Please design the lid of a cart's cabinet, with the operator's console in front; 200 a year. Coordinates: cart centre, y to the rear, z from the floor.

- The side panels' outsides are at x ±130, from y −152 to 218. The rear panel's is at y 300, 156 mm wide, with wings that slant to the side panels.
- Side panels end at z 907, with 2.9 mm screws from below at (±116, −128) and (±116, 62).
- The console's lower shell, as wide as the cabinet, reaches forward to y −379. It is screwed on at (±36, −362), z 824, along y.
- An arm's foot, 138 mm across, is lowered through at (0, −5). A sealing ring, 147 by 1.5 mm, and a 1.5 mm mat lie round the arm.
- An ash cup hangs at (0, 213): 122 mm across, 70 deep, rim 150.
- A screen module, 235 by 143 mm, is mounted from behind; its raised glass is 224 by 132. Two 19 mm controls sit below it and a card reader on the front.
- An 18 mm socket at (88, −128), an 8 mm lamp at (113, −92).

Room: 300 by 750 mm. Spilt water and ash must stay out of the cabinet.

A closed well, screw bosses and two hanging tabs all belong to this one cover. Vacuum forming can't give the bosses and tabs, so it is injection moulded in ABS with a 3.5 mm wall.

Everything is shaped to draw straight up. The outer walls have 1° of draft. The console slopes 21° toward the operator, yet the screen's window has upright walls. The holes for the two controls, the reader and the tabs' screws don't lie in that direction, so they are drilled in a jig afterwards.

The ash cup hangs in a well 75 mm deep with a closed floor, which catches what gets past the cup's rim. Round the arm a raised plinth has a 140 mm opening, 1 mm clear of the foot on each side. A step takes the sealing ring, and the mat lies flush in a recess above it. The screen's window is smaller than the module, so its rim can be taped underneath.

The model, in FreeCAD:

```python
"""Top cover."""

import math

import FreeCAD as App
import Part
from FreeCAD import Vector

ARM_Y = -5
DRAFT, RIB_DRAFT = 1, 0.7  # of moulded walls and ribs
FOOT_FLANGE_D = 138
PANEL_FRONT = -152
PANEL_REAR = 218
PANEL_TOP = 907
NOSE_FULLNESS = 2.8
CONSOLE_ROWS = [(708, 0), (716, 0), (725, 1), (735, 5), (745, 17), (753, 42), (761, 76), (771, 106), (785, 128), (801, 141), (820, 147), (850, 148), (880, 148), (917, 148)]  # z, overhang
TOP_Z, TOP_WALL, TOP_SKIRT, TOP_HALF, TOP_TAIL, TOP_EDGE, TOP_NOSE_DEPTH = 918, 3.5, 12, 135, 308, 5, 83
SLOPE_Y, SLOPE = -184, 21
SCREEN, SCREEN_AT, BUTTON_X, BUTTON_AT = (224, 132), 88, 65, 186  # AT: down the slope
CHIN = (78, 33, 836, 805)
READER_Z = 823
PLINTH_HALF, PLINTH_FRONT, PLINTH_TOP, PLINTH_CORNER, PLINTH_EDGE = 94, -96, 935, 30, 7
TOP_SEAM, TOP_DIMPLES, TOP_DIMPLE = (1, 0.6), [(121, -160), (121, -25)], (6, 0.6)  # wide, deep; the dimples on both sides
MAT_HALF = 74
MAT_FRONT = -80
MAT_T = 1.5
WIPER_D = 147
WIPER_T = 1.5
CUP_Y = 213
CUP_RIM = 150
WELL_DS, WELL_DEPTH, WELL_WALL = (125, 116), 75, 3
GATE_DIMPLE = (0, CUP_Y - CUP_RIM / 2 + 6, PLINTH_TOP - 0.7)  # under the cup's rim
TOP_PORTS = [(88, -128), (113, -92)]
TOP_PORT_DS = (18, 8)
BUTTON_D = 19
TOP_SCREW_X = 116
TOP_SCREW_YS = (-128, 62)
BACK_HALF = 78
CONSOLE_SCREWS = (36, -362, 824)
TAB_T = 3
PILOT = 2.3  # for 2.9 tapping screws in plastic


def rod(d, start, end):
    way = Vector(*end) - Vector(*start)
    return Part.makeCylinder(d / 2, way.Length, Vector(*start), way)


def outline(corners):
    """A face in XY from corners (x, y) or (x, y, radius)."""
    edges, ends = [], []
    for before, corner, after in zip(corners[-1:] + corners, corners, corners[1:] + corners[:1]):
        p = Vector(corner[0], corner[1], 0)
        if len(corner) == 2:
            ends.append((p, None, p))
            continue
        u = (Vector(before[0], before[1], 0) - p).normalize()
        v = (Vector(after[0], after[1], 0) - p).normalize()
        half, r = math.acos(u.dot(v)) / 2, corner[2]
        middle = p + (u + v).normalize() * (r / math.sin(half) - r)
        ends.append((p + u * (r / math.tan(half)), middle, p + v * (r / math.tan(half))))
    for (start, middle, end), following in zip(ends, ends[1:] + ends[:1]):
        if middle is not None:
            edges.append(Part.Arc(start, middle, end).toShape())
        if (following[0] - end).Length > 1e-6:
            edges.append(Part.LineSegment(end, following[0]).toShape())
    return Part.Face(Part.Wire(edges))


def rounded(w, h, r):
    return outline([(i * w / 2, j * h / 2, r) for i, j in ((1, 1), (-1, 1), (-1, -1), (1, -1))])


def drafted(plan, start, end, inset=0.0, edge=0.0, draft=DRAFT):
    """A moulded body that narrows from z = start to z = end, where its edge is rounded; plan(inset, z) gives its outline."""
    wires = [plan(inset + abs(z - start) * math.tan(math.radians(draft)), z).OuterWire for z in (start, end)]
    solid = Part.makeLoft(wires, True, True)
    if edge:
        top = max(solid.Faces, key=lambda f: f.CenterOfMass.z)
        solid = solid.makeFillet(edge, top.Edges)
    return solid


def boss(d, tip, root):
    """A moulded post, or the steel that cores one; d is at its tip."""
    way = Vector(*root) - Vector(*tip)
    return Part.makeCone(d / 2, d / 2 + way.Length * math.tan(math.radians(RIB_DRAFT)), way.Length, Vector(*tip), way)


def spline(points, steps, first, last):
    """A smooth cubic curve that passes the points at the given parameters; first and last are its end derivatives."""
    gaps = [b - a for a, b in zip(steps, steps[1:])]
    inner = range(1, len(points) - 1)
    speeds = [first] + [Vector() for i in inner] + [last]
    for _ in range(80):
        for i in inner:
            g, h = gaps[i - 1], gaps[i]
            pull = (points[i] - points[i - 1]) * (3 * h / g) + (points[i + 1] - points[i]) * (3 * g / h)
            speeds[i] = (pull - speeds[i - 1] * h - speeds[i + 1] * g) * (0.5 / (g + h))
    poles = [points[0], points[0] + first * (gaps[0] / 3)]
    for i in inner:
        g, h = gaps[i - 1], gaps[i]
        a = points[i] + speeds[i] * (h / 3)
        b = points[i + 1] - speeds[i + 1] * (h / 3)
        poles.append(a + (a - b) * (g / h))
    poles += [points[-1] - last * (gaps[-1] / 3), points[-1]]
    curve = Part.BSplineCurve()
    curve.buildFromPolesMultsKnots(poles, [4] + [1 for i in inner] + [4], steps, False, 3)
    return curve.toShape()


def nose(half, start, depth, z):
    """The cabinet's rounded front, from its right side to its left."""
    turns = [math.pi * k / 16 for k in (0, 0.4, 1.2, 2.5, 4, 6, 8, 10, 12, 13.5, 14.8, 15.6, 16)]
    power = 2 / NOSE_FULLNESS
    points = [Vector(half * math.copysign(round(abs(math.cos(t)), 9) ** power, math.cos(t)), start - depth * abs(round(math.sin(t), 9)) ** power, z) for t in turns]
    steps = [0, 10, 22, 39, 58, 88, 148, 208, 238, 257, 274, 286, 296]  # about the run along the curve
    return spline(points, [float(s) for s in steps], Vector(0, -1, 0), Vector(0, 1, 0))


SLOPE_FACE = App.Placement(Vector(0, SLOPE_Y, TOP_Z), App.Rotation(Vector(1, 0, 0), SLOPE))  # z out of the sloping face, y up it
CONSOLE_NOSE = PANEL_FRONT - CONSOLE_ROWS[-1][1]  # where its rounded front begins


def under_top(drop):
    """All that lies lower than the top's face by drop."""
    knee, run = SLOPE_Y + drop * math.tan(math.radians(SLOPE / 2)), 300
    side = outline([(400, TOP_Z - drop), (knee, TOP_Z - drop, 50 - drop), (knee - run, TOP_Z - drop - run * math.tan(math.radians(SLOPE))), (knee - run, 600), (400, 600)])
    place = App.Placement(Vector(-200, 0, 0), App.Rotation(Vector(1, 1, 1), 120))  # x along y, y along z
    return side.transformed(place.toMatrix()).extrude(Vector(400, 0, 0))


READER_PLACE = App.Placement(Vector(0, CONSOLE_NOSE - TOP_NOSE_DEPTH - (TOP_Z - READER_Z) * math.tan(math.radians(DRAFT)), READER_Z), App.Rotation(Vector(1, 0, 0), 90 - DRAFT))


def top_plan(inset, z):
    half, tail, shoulder = TOP_HALF - inset, BACK_HALF + 8 - inset / 2, PANEL_REAR + 6 - inset / 3
    rear = outline([(half, CONSOLE_NOSE), (half, shoulder, 30 - inset), (tail, TOP_TAIL - inset, 40 - inset), (-tail, TOP_TAIL - inset, 40 - inset), (-half, shoulder, 30 - inset), (-half, CONSOLE_NOSE)])
    edges = [e for e in rear.translated(Vector(0, 0, z)).Edges if e.CenterOfMass.y > CONSOLE_NOSE + 1]
    return Part.Face(Part.Wire([nose(half, CONSOLE_NOSE, TOP_NOSE_DEPTH - inset, z)] + edges))


def plinth_plan(inset, z):
    half, front = PLINTH_HALF - inset, PLINTH_FRONT + inset
    plan = outline([(half, front, PLINTH_CORNER - inset), (half, CUP_Y + half, half - 0.5), (-half, CUP_Y + half, half - 0.5), (-half, front, PLINTH_CORNER - inset)])
    return plan.translated(Vector(0, 0, z))


def top_body(wall=0.0):
    """Deck and sloping console in one, with the plinth round the arm."""
    low, high = CHIN[3] - 20, TOP_Z + 2
    deck = drafted(top_plan, low, high, wall - (TOP_Z - low) * math.tan(math.radians(DRAFT)))
    deck = deck.common(under_top(wall)).Solids[0]
    # the outer edges of the faces on top, which alone do not reach down to the foot
    rim = [e for f in deck.Faces if f.BoundBox.ZMin > low + 1 for e in f.Edges]
    deck = deck.makeFillet(TOP_EDGE - wall, [e for e in rim if sum(e.isSame(other) for other in rim) == 1])
    return deck.fuse(drafted(plinth_plan, TOP_Z - TOP_SKIRT, PLINTH_TOP - wall, wall, PLINTH_EDGE - wall, 2 * DRAFT))


def under_skirt():
    """What lies below the top cover's edge, which dips to a chin at the front."""
    wide, narrow, high, low = CHIN
    chin = outline([(wide + 10, high + 7), (-wide - 10, high + 7), (-narrow, low, 8), (narrow, low, 8)])
    place = App.Placement(Vector(0, -340, 0), App.Rotation(Vector(1, 0, 0), 90))
    return under_top(TOP_SKIRT).cut(chin.transformed(place.toMatrix()).extrude(Vector(0, -150, 0)))


def mat_plan(play):
    """The blue mat round the arm; the cup's rim bounds it behind."""
    half, front = MAT_HALF + play, MAT_FRONT - play
    rim = Part.Face(Part.Wire(Part.makeCircle(CUP_RIM / 2 + 3 - play, Vector(0, CUP_Y, 0))))
    return outline([(half, front, 10), (half, CUP_Y - 30), (-half, CUP_Y - 30), (-half, front, 10)]).cut(rim).Faces[0]


def screen_window(play):
    """Takes the screen's raised glass from below. Its walls are upright, as the mould draws."""
    centre, slope = SLOPE_FACE.multVec(Vector(0, -SCREEN_AT, -TOP_WALL / 2)), math.radians(SLOPE)
    window = rounded(SCREEN[0] + play, SCREEN[1] * math.cos(slope) + TOP_WALL * math.sin(slope) + play, 1)
    return window.translated(centre - Vector(0, 0, 50)).extrude(Vector(0, 0, 100)).cut(under_top(TOP_WALL + 1))


def top_tab(x, y, low, high, thick):
    """y is its rear face at the screw."""
    return drafted(lambda inset, z: rounded(14 - 2 * inset, thick + 0.4 - 2 * inset, 0.5).translated(Vector(x, y - thick / 2, z)), high, low, draft=RIB_DRAFT)


def top_holes():
    x, y, z = CONSOLE_SCREWS
    buttons = [rod(BUTTON_D + 0.25, (i * BUTTON_X, -BUTTON_AT, 1), (i * BUTTON_X, -BUTTON_AT, -TOP_WALL - 1)).transformed(SLOPE_FACE.toMatrix()) for i in (1, -1)]
    reader = rod(12, (0, 0, 1), (0, 0, -TOP_WALL - 1)).transformed(READER_PLACE.toMatrix())
    screws = [rod(4, (i * x, y + TAB_T + 1.3, z), (i * x, y - 0.7, z)) for i in (1, -1)]
    return buttons + [reader] + screws


WIPER_Z = PLINTH_TOP - MAT_T - WIPER_T


def cup_well(wall=0.0):
    """Closed under the ash cup, so that nothing falls or runs into the cabinet"""
    (mouth, foot), floor = WELL_DS, PLINTH_TOP - WELL_DEPTH - wall
    well = Part.makeCone(foot / 2 + wall, mouth / 2 + wall, PLINTH_TOP - wall / 2 - floor, Vector(0, CUP_Y, floor))
    return well.makeFillet(5 + wall, [e for e in well.Edges if e.BoundBox.ZMax < floor + 1])


def make_top_cover():
    roof, (x, y, z) = TOP_Z - TOP_WALL, CONSOLE_SCREWS
    screws = [(i * TOP_SCREW_X, b) for i in (1, -1) for b in TOP_SCREW_YS]
    tabs = [top_tab(i * x, y + TAB_T + 0.1, z - 6, z + 32, TAB_T) for i in (1, -1)]

    cover = top_body().removeSplitter()
    seam = Part.makeBox(300, TOP_SEAM[0], PLINTH_TOP - PANEL_TOP + 11, Vector(-150, ARM_Y - TOP_SEAM[0] / 2, PANEL_TOP - 10))
    cover = cover.cut(seam.cut(top_body(TOP_SEAM[1])))
    cover = cover.cut([boss(TOP_DIMPLE[0], (i * a, b, TOP_Z - TOP_DIMPLE[1]), (i * a, b, TOP_Z + 1)) for a, b in TOP_DIMPLES for i in (1, -1)])
    cover = cover.cut(under_skirt())
    cover = cover.cut(top_body(TOP_WALL))

    inside = top_body(1)
    cover = cover.fuse([tab.common(inside) for tab in tabs] + [boss(6.5, (*p, PANEL_TOP), (*p, roof + 1)) for p in screws]).removeSplitter()
    cover = cover.fuse([cup_well(WELL_WALL), boss(WIPER_D + 9, (0, ARM_Y, WIPER_Z - 2.5), (0, ARM_Y, PLINTH_TOP - 2))]).removeSplitter()

    mat = mat_plan(0.4).translated(Vector(0, 0, PLINTH_TOP - MAT_T)).extrude(Vector(0, 0, 5))
    cover = cover.cut([mat, cup_well()])
    cover = cover.cut([boss(d, (0, ARM_Y, low), (0, ARM_Y, PLINTH_TOP)) for d, low in ((FOOT_FLANGE_D + 2, roof), (WIPER_D + 0.5, WIPER_Z))])
    pilots = [rod(PILOT, (*p, PANEL_TOP), (*p, roof + 1)) for p in screws]
    ports = [boss(d + 0.2, (*p, roof), (*p, TOP_Z)) for p, d in zip(TOP_PORTS, TOP_PORT_DS)]
    cover = cover.cut(pilots + ports)
    cover = cover.cut([boss(8, GATE_DIMPLE, (*GATE_DIMPLE[:2], PLINTH_TOP + 1)), screen_window(0.8)])
    cover = cover.cut(top_holes())
    return cover.removeSplitter()


result = make_top_cover()
Part.show(result)
```
